At each end of a motor's stator stack, an insulator keeps the coils off the steel and holds their heads in place; two per motor make 24,000 a year. Taking the stack's end face and axis as datum, the stack has a 49 mm bore and twelve teeth 6 mm wide, with slots from 25.9 to 39 mm out, their corners rounded by 0.75 mm and their mouths 2.6 mm wide; slot liners stand 2.5 mm proud, coils fill from 26.9 to 38.2 mm out, at one end only, a wiring board of 84 mm diameter has to rest at 10.5 mm and a 3 mm temperature sensor stands against one coil, its centre 39.7 mm out and in line with a tooth. A 2 mm winding needle passes through every slot, the rotor turns at 47.6 mm diameter, the housing bore is 87 mm, and the winding carries 600 V at up to 155 °C before resin covers it all.

Hot wire under tension presses on this piece, so it is moulded in PPS with 40 % glass, which keeps its shape at 155 °C.

A 3 mm plate covers the stack's end and repeats the slot openings, so the liners' ends stand inside it and no bare steel edge meets the wire. Its bore of 49.4 mm stays behind the stator's own, and its 85 mm rim clears the housing.

Lips on every tooth hold the coil head. The inner ones are 9 mm wide and rise to 8 mm from the stack, 5 mm above the plate, and leave about 4 mm between them for the needle. The outer ones are 14 mm wide and rise to 10.5 mm, where they carry the board. Each outer lip has a 3.1 mm gap for the sensor. Only one gap is used, but with all twelve alike the same moulding fits both ends in any of its twelve positions. All lips have 0.7 degrees of draft and pull straight out.

The model, in CadQuery:

```python
"""End insulator."""

import math
import cadquery as cq

STATOR_BORE = 49
TEETH, TOOTH_W, SLOT_IN, SLOT_OUT, SLOT_MOUTH, SLOT_R = 12, 6, 25.9, 39, 2.6, 0.75
TOOTH_PITCH = 360 / TEETH
INSULATOR_D, INSULATOR_BORE, INSULATOR_T, INSULATOR_H = 85, 49.4, 3, 10.5
INNER_LIP, OUTER_LIP = (1.1, 9, 8), (1.6, 14, INSULATOR_H)  # thickness, width, height from the stack's end
SENSOR_D = 3


def polar(radius, angle):
    return radius * math.cos(math.radians(angle)), radius * math.sin(math.radians(angle))


def turned(x, y, angle):
    c, s = polar(1, angle)
    return x * c - y * s, x * s + y * c


HALF_PITCH = TOOTH_PITCH / 2


def slot_side():
    """From the slot's apex along its floor and one tooth's flank to the mouth; the slot lies on +x."""
    c, s = polar(1, HALF_PITCH)
    return [
        (SLOT_OUT / c, 0),
        turned(SLOT_OUT, -TOOTH_W / 2, HALF_PITCH),
        turned(SLOT_IN, -TOOTH_W / 2, HALF_PITCH),
        ((SLOT_IN - SLOT_MOUTH / 2 * s) / c, SLOT_MOUTH / 2),
        (STATOR_BORE / 2 - 1.5, SLOT_MOUTH / 2),
    ]


def both_sides(side):
    return [(x, -y) for x, y in side[:0:-1]] + side


def make_end_insulator():
    insulator = cq.Workplane("XY").circle(INSULATOR_D / 2).circle(INSULATOR_BORE / 2).extrude(INSULATOR_T)

    # the mouth's corners stay sharp
    slot = (
        cq.Workplane("XY")
        .polyline(both_sides(slot_side()))
        .close()
        .extrude(INSULATOR_T)
        .edges("|Z")
        .filter(lambda e: abs(abs(e.Center().y) - SLOT_MOUTH / 2) > 0.01)
        .fillet(SLOT_R)
    )

    thick, wide, high = INNER_LIP  # lips keep the winding heads in
    inner_lip = (
        cq.Workplane("XY", origin=(0, 0, INSULATOR_T))
        .center(SLOT_IN - thick / 2, 0)
        .rect(thick, wide)
        .extrude(high - INSULATOR_T, taper=0.7)
    )

    thick, wide, high = OUTER_LIP  # the gap in any outer lip takes the sensor
    gap = SENSOR_D + 0.1
    x, y = SLOT_OUT + thick / 2 + 0.1, (wide + gap) / 4
    outer_lip = (
        cq.Workplane("XY", origin=(0, 0, INSULATOR_T))
        .pushPoints([(x, -y), (x, y)])
        .rect(thick, (wide - gap) / 2)
        .extrude(high - INSULATOR_T, taper=0.7)
    )

    for i in range(TEETH):
        angle = i * TOOTH_PITCH
        insulator = (
            insulator.cut(slot.rotate((0, 0, 0), (0, 0, 1), angle + HALF_PITCH))
            .union(inner_lip.rotate((0, 0, 0), (0, 0, 1), angle))
            .union(outer_lip.rotate((0, 0, 0), (0, 0, 1), angle))
        )
    return insulator


result = make_end_insulator()
```
